A drone's flight controller has motion sensors that rotor vibration would disturb. The board rides on this part, which floats on four hollow silicone balls.

- Rotors shake the frame at 45 Hz in hover and faster under load.
- Balls: 0.5 N/mm each upright, 0.3 N/mm sideways, at x ±14, y ±24 mm from the centre. Their necks are 6.5 mm across and hold a sheet 2 mm thick.
- The board is 60 mm square, with M3 screws at x ±25, y ±25 mm. With its standoffs it weighs about 22 g.
- The standoffs are 4.2 mm round and 6 mm long. They sit in this part, flush with its underside, and rise 4 mm above it.
- Keep within 70 mm square, since leads turn down beyond that.
- The board's natural frequency must lie well below 45 Hz, upright and sideways.
- A compass is nearby, so nothing magnetic.
- Make 100 a year.

The balls' stiffness is given, so only mass can lower the frequency. Upright, four balls give 2,000 N/m.

A 60 mm square of 2 mm aluminium would weigh 18 g, or 40 g with the board. That resonates at 36 Hz, and at 45 Hz the mount would amplify the shaking. The same square in brass weighs 58 g. With 80 g in all, √(2,000/0.08)/2π is 25 Hz upright, and the same sum with 1,200 N/m gives 19.5 Hz sideways. Less than half of the 45 Hz shaking then passes upward. Brass is also non-magnetic.

The tray has the board's own outline, with 4 mm corners, so the weight is spread evenly under it. Four 6.5 mm holes take the balls' necks, and four 4.2 mm holes take the standoffs, pressed in.

It is laser cut from sheet. The standoffs' holes are drilled for their fit, and tumbling removes edges that could cut the silicone.

The part in build123d (millimetres):

```python
"""Damping tray."""

from build123d import *

FLIGHT_W, FLIGHT_SCREWS = 60, [(x, y) for x in (-25, 25) for y in (-25, 25)]
DAMPER_NECK = 6.5
DAMPERS = [(x, y) for x in (-14, 14) for y in (-24, 24)]
TRAY_T, TRAY_POST = 2, (4.2, 6)

with BuildPart() as tray:
    with BuildSketch():
        RectangleRounded(FLIGHT_W, FLIGHT_W, 4)
    extrude(amount=TRAY_T)
    for places, d in ((FLIGHT_SCREWS, TRAY_POST[0]), (DAMPERS, DAMPER_NECK)):
        with Locations(*places):
            Hole(d / 2)

result = tray.part
```
